A camera films the exhaust plume of our test rocket from a beam that reaches from one landing leg toward the next. Design the beam.

Datum is the centre of its root, on an aluminium plate fixed to the first leg. The plate stands upright, and the beam leaves it level, at 45° to its face. The second leg, a 40 mm tube, crosses about 745 mm along. Stop short of it: the legs move a little at landing, and an elastic cord will steady the free end.

The camera's plate is held by two M5 screws 55 mm apart, around 370 mm from the datum. The crew must be able to shift it along the beam to aim. Camera and plate weigh 1.5 kg; allow ten times that at landing. Outdoors, one a year.

The camera has to slide, which would mean a row of holes or a slot in plain tube. T-slot profile already has the slot, so I use 25 × 50 mm profile in 6063-T6 with two slots in each wide face. M5 slot nuts hold the camera plate anywhere along it.

The 50 mm side stands upright, where the weight acts. Ten times 1.5 kg is about 150 N; at 370 mm it bends the root with 55 N m. The beam itself weighs 1.4 kg; ten times that, at its middle, adds 49 N m. The section modulus is about 8,100 mm³, so the stress is only 13 MPa, and the weld at the root has ample reserve.

One end is sawn at 45° to lie flat on the plate. The other is square, 700 mm from the datum on the centreline, which leaves a gap for the cord and for the legs' movement. At one piece a year, bought profile and two saw cuts are all it needs.

The model, in CadQuery:

```python
"""Camera beam. Its origin is the datum; z runs along the beam, and y points up on the rocket."""

import math
import cadquery as cq


def sind(angle):
    return math.sin(math.radians(angle))


def cosd(angle):
    return math.cos(math.radians(angle))


Z_SOLE = 150
TANK_R = 318
Z_LOX = 1440
CLEVIS_H = 30
FOOT_R = 1190
FOOT_T = 5
SOLE_T = 5
Z_FOOT_PIN = Z_SOLE + SOLE_T + FOOT_T + CLEVIS_H
STRUT_LATITUDE = -6
STRUT_TOP = cq.Vector(0, -(TANK_R + CLEVIS_H) * cosd(STRUT_LATITUDE), Z_LOX + (TANK_R + CLEVIS_H) * sind(STRUT_LATITUDE))
FOOT_PIN = cq.Vector(0, -FOOT_R, Z_FOOT_PIN)
STRUT_L = (STRUT_TOP - FOOT_PIN).Length
Z_BEAM = 1125
BEAM_W = 25
BEAM_H = 50
S_BEAM = STRUT_L * (Z_BEAM - Z_FOOT_PIN) / (STRUT_TOP.z - Z_FOOT_PIN)
BEAM_R = FOOT_R + (-STRUT_TOP.y - FOOT_R) * S_BEAM / STRUT_L
CAMERA_BEAM_L = (BEAM_R - 45) * math.sqrt(2)


def beam_section():
    """A T-slot profile of 25 by 50: two slots in each wide face, and a hollow core."""
    return (
        cq.Sketch()
        .rect(BEAM_W, BEAM_H)
        .rarray(BEAM_W - 2, BEAM_H / 2, 2, 2)
        .rect(2, 6.5, mode="s")
        .reset()
        .rarray(BEAM_W - 10, BEAM_H / 2, 2, 2)
        .rect(6, 12, mode="s")
        .reset()
        .rect(BEAM_W - 5, 8, mode="s")
    )


beam = (
    cq.Workplane("XY", origin=(0, 0, -BEAM_W))
    .placeSketch(beam_section())
    .extrude(CAMERA_BEAM_L + BEAM_W)
)

# 45 degree mitre through the origin
mitre = (
    cq.Workplane("XZ")
    .polyline([(-2 * BEAM_W, 2 * BEAM_W), (2 * BEAM_W, -2 * BEAM_W), (-2 * BEAM_W, -2 * BEAM_W)])
    .close()
    .extrude(BEAM_H, both=True)
)

result = beam.cut(mitre)
```
